Design the left wall of a desktop press's hollow column, which also supports the head plate in front of the column while leaving the work area's sides open. Measured from the column's front face and the steel table's top, the column is 75 mm deep, 300 mm high and 80 mm wide outside; a 9.53 mm front plate and a 4.76 mm back plate stand between its walls, a 4.76 mm gusset meets this wall outside, 37.5 mm back and up to 70 mm high, and an air valve hangs outside on two M4 screws, 44 and 66 mm back and 192 mm up. The 80 mm wide head plate lies on top, and a cylinder 82 mm forward pulls it up with 2,240 N, shared by two walls; screw heads under it reach 34.75 mm from the column's middle plane, and 300 walls are needed a year.

The wall has to carry half the cylinder's pull, 1,120 N, back into the column. The bending moment grows to 1,120 N × 82 mm = 92 N m at the column's front, so upright and cheek are one plate, and the cheek deepens from 4 mm at its tip to 75 mm there. Its sloping lower edge stays at least 225 mm above the table, which leaves the side open.

S235 plate welds readily to the steel parts around it, and a laser cuts the whole outline at 300 a year without tooling. At 4.76 mm thick, the inner face lies 35.24 mm from the middle plane and clears the screw heads by 0.49 mm.

The outer face is flush with the head's edge, so there is no ledge for a fillet weld outside. A 3 mm bevel along the inner top edge makes a weld groove instead, and leaves 1.76 mm to be fused from outside. The groove is filled from inside before the back plate goes in, and its bead must be ground flush beside the screw heads, since one that stands 0.49 mm proud already touches them. The two M4 holes for the valve are tapped straight into the plate, which gives more than six turns of thread.

The model, in CadQuery:

```python
"""Left column side."""

import cadquery as cq

SIDES = (-1, 1)
M4 = 4
WALL_T = 4.76
TABLE_TOP = 75
THROAT = 82
COLUMN_L = 75
COLUMN_H = 300
CHEEK_L, CHEEK_H, CHEEK_TIP = 77, 75, 4
WELD_BEVEL = 3  # 45 degrees
VALVE_X = 137
VALVE_Z = 280
VALVE_HOLE_X = 11
VALVE_HOLE_DROP = 13
VALVE_HOLES = [(VALVE_X + s * VALVE_HOLE_X, VALVE_Z - VALVE_HOLE_DROP) for s in SIDES]
SIDE_HOLES = [(x - THROAT, z - TABLE_TOP) for x, z in VALVE_HOLES]


def column_side_outline():
    """Upright and sloping cheek in one plate; x runs back from the throat, y up from the table."""
    return (
        cq.Workplane("XY")
        .polyline([(0, 0), (COLUMN_L, 0), (COLUMN_L, COLUMN_H), (-CHEEK_L, COLUMN_H),
                   (-CHEEK_L, COLUMN_H - CHEEK_TIP), (0, COLUMN_H - CHEEK_H)])
        .close()
    )


result = (
    column_side_outline()
    .extrude(WALL_T)
    .edges(">Y and >Z")
    .chamfer(WELD_BEVEL)  # weld groove along the inner face
    .faces(">Z")
    .workplane(origin=(0, 0, WALL_T))
    .pushPoints(SIDE_HOLES)
    .hole(M4)  # for the valve
)
```
